- Lets a roller in a toy's foot turn forward only. It has to engage whenever the toy stands upright.
- Datum: the pawl's pivot, 8.8 mm behind the roller's axis and level with it. Sideways, zero is the middle of the tyre.
- Ratchet on the roller: 12 teeth, 10.4 mm across, 0.9 mm deep, from 3 to 6 mm sideways. Their faces are undercut by 14° from the radius: the root lies 3° round the roller from the tip.
- Pivot bearings: two ribs with 2.2 mm bores, from −4.4 to −3.4 and from 6.4 to 7.4 mm. They open for assembly.
- A rib above stops the pawl at 12° of lift.
- Force at a tooth: up to 9 N.
- Four per toy, 800,000 a year. Cost matters more than silence.

A spring would mean a second tiny part at each roller. The pivot lies behind the roller and the finger reaches forward over the teeth, so gravity can do the work. A passing tooth lifts the pawl about 6°, and the stop at 12° keeps it from falling over backward.

Finger, hub and pivots are one acetal moulding, which slides on ABS and needs no axle. The 2 mm pivots fill the width of both ribs. The 3 mm hub between them keeps the pawl in place sideways.

The finger is 2.4 mm thick and overlaps the ratchet by 2.25 mm. Its tip is shaped to the undercut, so load draws it into the tooth. At 9 N on about 2.25 × 0.8 mm it sees 5 MPa. The back is flat where it meets the stop.

With so little weight behind it, fluff can hold it up; the foot must open for cleaning.

CAD program (CadQuery, mm):

```python
"""Pawl. It lies on the roller's ratchet by its weight, so that the foot can only roll forward. Its origin is in its pivot, level with the middle of the tyre; x runs to the rear, y up and z sideways."""

import math
import cadquery as cq

tyre_wide = 6
ratchet_d, ratchet_wide, ratchet_teeth, ratchet_deep, ratchet_hook = 10.4, 3, 12, 0.9, 3  # the last is in degrees round the roller, from a tooth's tip to its root: the undercut draws the pawl in
axle_d = 2
pawl_behind = 8.8
pawl_hub_d = 3
pawl_thick = 2.4


def polar(r, degrees, centre=(0, 0)):
    return centre[0] + r * math.cos(math.radians(degrees)), centre[1] + r * math.sin(math.radians(degrees))


roller_ribs = [(-tyre_wide / 2 - 1.4, -tyre_wide / 2 - 0.4), (tyre_wide / 2 + ratchet_wide + 0.4, tyre_wide / 2 + ratchet_wide + 1.4)]


def on_ratchet(r, degrees):
    """A point about the roller's axis, in the pawl's frame."""
    return polar(r, degrees, (-pawl_behind, 0))


tooth_step = 360 / ratchet_teeth
pawl_back = [on_ratchet(ratchet_d / 2 + 2, tooth_step + 12), on_ratchet(ratchet_d / 2 + 0.5, 2 * tooth_step - 3.5)]

step, inner, outer = tooth_step, ratchet_d / 2 - ratchet_deep, ratchet_d / 2
(back, left), (right, front) = roller_ribs
r, face = pawl_hub_d / 2, right - 0.25

arm = (
    cq.Workplane("XY", origin=(0, 0, face))
    .polyline([on_ratchet(inner + 0.1, 2 * step + ratchet_hook - 1.5), on_ratchet(outer + 0.3, step + 7), polar(r - 0.2, 215), polar(r - 0.2, 45), *pawl_back])
    .close()
    .extrude(-pawl_thick)
)
hub = (
    cq.Workplane("XZ")
    .polyline([(0, back), (axle_d / 2 - 0.25, back), (axle_d / 2, back + 0.25), (axle_d / 2, left + 0.25), (r - 0.12, left + 0.25), (r, face - pawl_thick), (r, face), (axle_d / 2, face), (axle_d / 2, front - 0.25), (axle_d / 2 - 0.25, front), (0, front)])
    .close()
    .revolve(360, (0, 0), (0, 1))
)

result = arm.union(hub)
```
